All cables of an underwater vehicle enter its electronics housing through one end cap, which must hold 1.0 MPa of seawater. It closes a flange of 114.3 mm outside and 86 mm inside diameter, with six M3 on a 108 mm circle, the first 30 degrees above the horizontal, and a face O-ring of 48.5 mm mean radius in the flange. Fourteen M10 fittings are needed: eleven cables and cores, a vent, a depth sensor and a spare. Each has a round head 18 mm across outside, with its own O-ring, and a nut 14 mm across flats inside, which must pass the flange's bore. From 18.7 mm below the axis downward, flange and cap lie in a cradle of 57.25 mm radius. The panels that rest on the cradle leave 61.5 mm free on each side of the axis. The fitter takes the cap off with hand tools; grease and O-ring make it stick. One per vehicle, 20 a year.

A flat disc full of holes is quick to mill from plate. I choose 6061, anodised, since sealing heads need a hard, flat face that seawater leaves alone.

Ten ports lie on a 32.5 mm radius and four on a 19 mm square inside it. The heads then stand at least 1 mm apart, and the nuts stay within the bore. Plain 10.2 mm holes do, as each fitting brings its nut.

The disc is 6 mm thick, and a spigot of 1.5 mm that centres it in the flange makes 7.5 mm over the open middle. As a plate held at 43.5 mm radius it sees about 42 MPa. Between the closest holes only 8.8 of 19 mm is left, which raises that to 90 MPa, a third of the alloy's yield.

Two tabs 3.3 mm proud let the cap be prised off. They sit level with the axis, end above the cradle and stay 1 mm clear of the panels.

CAD program (build123d, mm):

```python
"""Rear cap. z = 0 is the flange's face, and z points out of the housing; x lies level, and y is the vehicle's way up."""

import math
from build123d import *

M3_CLEAR = 3.4
BIG_OD, BIG_BORE, BIG_PCD = 114.3, 101.6, 108  # 4 inch series
SPIGOT_PLAY = 0.3
FLANGE_WALL = 7.8
CAP_T, CAP_PILOT, CAP_TAB, CAP_TAB_W, CAP_BLEND, CAP_BREAK = 6, 1.5, 3.3, 22, 5.5, 0.8
PORT_D, PORT_R = 10.2, 32.5  # holes for M10 penetrators
HIGH = (Align.CENTER, Align.CENTER, Align.MAX)
UP = (0, 0, 1)


def polar(r, angle):
    return r * math.cos(math.radians(angle)), r * math.sin(math.radians(angle))


def grid(dx, dy, at=(0, 0)):
    return [(at[0] + i * dx / 2, at[1] + j * dy / 2) for i in (-1, 1) for j in (-1, 1)]


def cap_holes(pcd):
    return [polar(pcd / 2, 30 + 60 * k) for k in range(6)]


REAR_PORTS = [polar(PORT_R, 18 + 36 * k) for k in range(10)] + grid(19, 19)


def cap_profile(od, tab=CAP_TAB):
    """A disc with two tabs to prise it off by."""
    r, top, foot = od / 2, math.degrees(CAP_TAB_W / od), math.degrees((CAP_TAB_W + 3 * tab) / od)
    with BuildSketch() as profile:
        with BuildLine():
            for a in (0, 180):
                CenterArc((0, 0), r + tab, a - top, 2 * top)
                Line(polar(r + tab, a + top), polar(r, a + foot))
                CenterArc((0, 0), r, a + foot, 180 - 2 * foot)
                Line(polar(r, a + 180 - foot), polar(r + tab, a + 180 - top))
        make_face()
        fillet(profile.vertices(), CAP_BLEND)
    return profile.face()


def cap_pilot_d(bore):
    return bore - 2 * FLANGE_WALL - SPIGOT_PLAY


od = BIG_OD
bore = BIG_BORE
pcd = BIG_PCD
ports = REAR_PORTS
tab = CAP_TAB

with BuildPart() as part:
    extrude(cap_profile(od, tab), amount=CAP_T, dir=UP)
    chamfer(part.edges().group_by(Axis.Z)[-1], CAP_BREAK)
    Cylinder(cap_pilot_d(bore) / 2, CAP_PILOT, align=HIGH)
    with Locations(*cap_holes(pcd)):
        Hole(M3_CLEAR / 2)
    if ports:
        with Locations(*ports):
            Hole(PORT_D / 2)

result = part.part
```
